Four quarter-ring magnets with alternating poles, together 31.4 mm outside, 4.2 mm inside and 7 mm high, need a carrier that closes their magnetic circuit and hangs them from an air piston. Their backs bond to it at height 0. It moves 15.7 mm in a 32 mm bore, guided by a split ring, 31.8 mm outside, 29 mm inside and 2.5 mm high. Above is a fixed plate with a 10.5 mm hole; at the top of the stroke its rim comes down to 9.55 mm, and its boss, 25 mm across, to 7.05 mm. The piston's 10 mm socket, 3.5 mm deep, has its floor at 30.85 mm. An M5 bolt enters there by 7.8 mm, and air must not leak past it: an O-ring, 8 mm inside and 1.2 mm thick, seals the shaft in the socket. Up to 150 N of pull acts downward, and the piston can push with 483 N. The air may be damp. We build 2,000 a year.

The piece behind the magnets has to carry flux from pole to pole, so it is low-carbon steel. Free-cutting 11SMnPb30 is turned from bar in one piece with the shaft, then nickel plated against damp.

- The flange is 31 mm across, clear of the bore by 0.5 mm, and 9 mm thick. A recess, 26 mm across and 2.5 mm deep, lets the fixed plate's boss in with 0.55 mm to spare and leaves 6.5 mm of steel.
- A groove with a 29 mm root, 2.7 mm wide, holds the guide ring.
- A pilot, 4 mm across and 1.5 mm high, centres the magnets for bonding.
- The shaft is 9.95 mm, a close fit in the socket. An O-ring groove near its end, 8.1 mm at the root, keeps air from the bolt hole. The M5 thread is 9.5 mm deep, past the bolt's tip.

CAD program (build123d, mm):

```python
"""Yoke. Back iron of the magnets, which sit on its face at z = 0, with the shaft to the piston"""

from collections import namedtuple
from math import radians, tan
from build123d import *

LEAD_IN = 0.5  # chamfer of spigots, sockets and shaft ends
DRILL_POINT = 118
Thread = namedtuple("Thread", "d pitch depth core core_depth mouth")
BOLT_THREAD = Thread(5, 0.8, 9.5, 4.2, 11.5, 5.6)  # M5
BUMPER_H = 6
BUMPER_PROUD = 0.5
BASE_H = 15.5
BASE_SPIGOT_H = 12.9
GUIDE_BORE = 32
FLOOR = 1.1
MAGNET_ID = 4.2
MAGNET_H = 7
GLUE_LINE = 0.05
HUB_GAP = 0.2
STOP_CLEARANCE = 0.3
FLOOR_CLEARANCE = HUB_GAP + STOP_CLEARANCE
FLANGE_D, FLANGE_H = GUIDE_BORE - 1, 9
PILOT_D, PILOT_H = MAGNET_ID - 0.2, 1.5  # centres the magnets
FLANGE_RECESS_D, FLANGE_RECESS_H = 26, 2.5
SOCKET_D, SOCKET_H = 10, 3.5
SHAFT_D = SOCKET_D - 0.05
SHAFT_GLAND_D, SHAFT_GLAND_W, SHAFT_GLAND_BACK = 8.1, 1.6, 1.9  # the O-ring's groove, and how far its middle lies from the shaft's end
WEAR_ID = FLANGE_D - 2
WEAR_H = 2.5
WEAR_GROOVE_Z, WEAR_GROOVE_W = 5.4, WEAR_H + 0.2
PARTITION_H = 3.5
SEAT_H = 1.6
DAMPER_H = 2.2
DAMPER_PROUD = DAMPER_H - SEAT_H
HUB_H = DAMPER_H - HUB_GAP
BASE_Z = BUMPER_H
MAGNET_Z = BUMPER_PROUD + FLOOR + FLOOR_CLEARANCE
YOKE_Z = MAGNET_Z + MAGNET_H + GLUE_LINE
PARTITION_Z = BASE_Z + BASE_H + BASE_SPIGOT_H
PISTON_Z = PARTITION_Z + PARTITION_H + DAMPER_PROUD
YOKE_H = PISTON_Z - HUB_H + SOCKET_H - YOKE_Z
UP = (Align.CENTER, Align.CENTER, Align.MIN)
DOWN = (Align.CENTER, Align.CENTER, Align.MAX)


def point_length(d):
    """Length of a twist drill's cone."""
    return d / 2 / tan(radians(DRILL_POINT / 2))


def half_section(*points):
    """Half section of a turned feature, from (diameter, z) points."""
    with BuildSketch(Plane.XZ) as section:
        with BuildLine():
            Polyline([(d / 2, z) for d, z in points], close=True)
        make_face()
    return section.sketch


def ring_section(inner_d, outer_d, z, height):
    """Half section of a ring or a groove whose lower face lies at z."""
    return half_section((inner_d, z), (outer_d, z), (outer_d, z + height), (inner_d, z + height))


def tapped_hole(thread, flat=False):
    """Countersink, thread and core hole, from z = 0 downward."""
    tip = thread.core_depth + (0 if flat else point_length(thread.core))
    with BuildPart() as hole:
        revolve(half_section(
            (0, 0), (thread.mouth, 0), (thread.d, (thread.d - thread.mouth) / 2), (thread.d, -thread.depth),
            (thread.core, -thread.depth), (thread.core, -thread.core_depth), (0, -tip)))
    return hole.part


with BuildPart() as yoke:
    Cylinder(FLANGE_D / 2, FLANGE_H, align=UP)
    chamfer(yoke.edges().filter_by(GeomType.CIRCLE), LEAD_IN)
    revolve(ring_section(WEAR_ID, FLANGE_D, WEAR_GROOVE_Z - WEAR_GROOVE_W / 2, WEAR_GROOVE_W), mode=Mode.SUBTRACT)
    with Locations((0, 0, FLANGE_H)):
        Hole(FLANGE_RECESS_D / 2, FLANGE_RECESS_H)
    Cylinder(SHAFT_D / 2, YOKE_H, align=UP)
    chamfer(yoke.edges().sort_by(Axis.Z)[-1], LEAD_IN)
    revolve(ring_section(SHAFT_GLAND_D, SOCKET_D, YOKE_H - SHAFT_GLAND_BACK - SHAFT_GLAND_W / 2, SHAFT_GLAND_W), mode=Mode.SUBTRACT)
    Cylinder(PILOT_D / 2, PILOT_H, align=DOWN)
    chamfer(yoke.edges().sort_by(Axis.Z)[0], LEAD_IN)
    with Locations((0, 0, YOKE_H)):
        add(tapped_hole(BOLT_THREAD), mode=Mode.SUBTRACT)

result = yoke.part
```
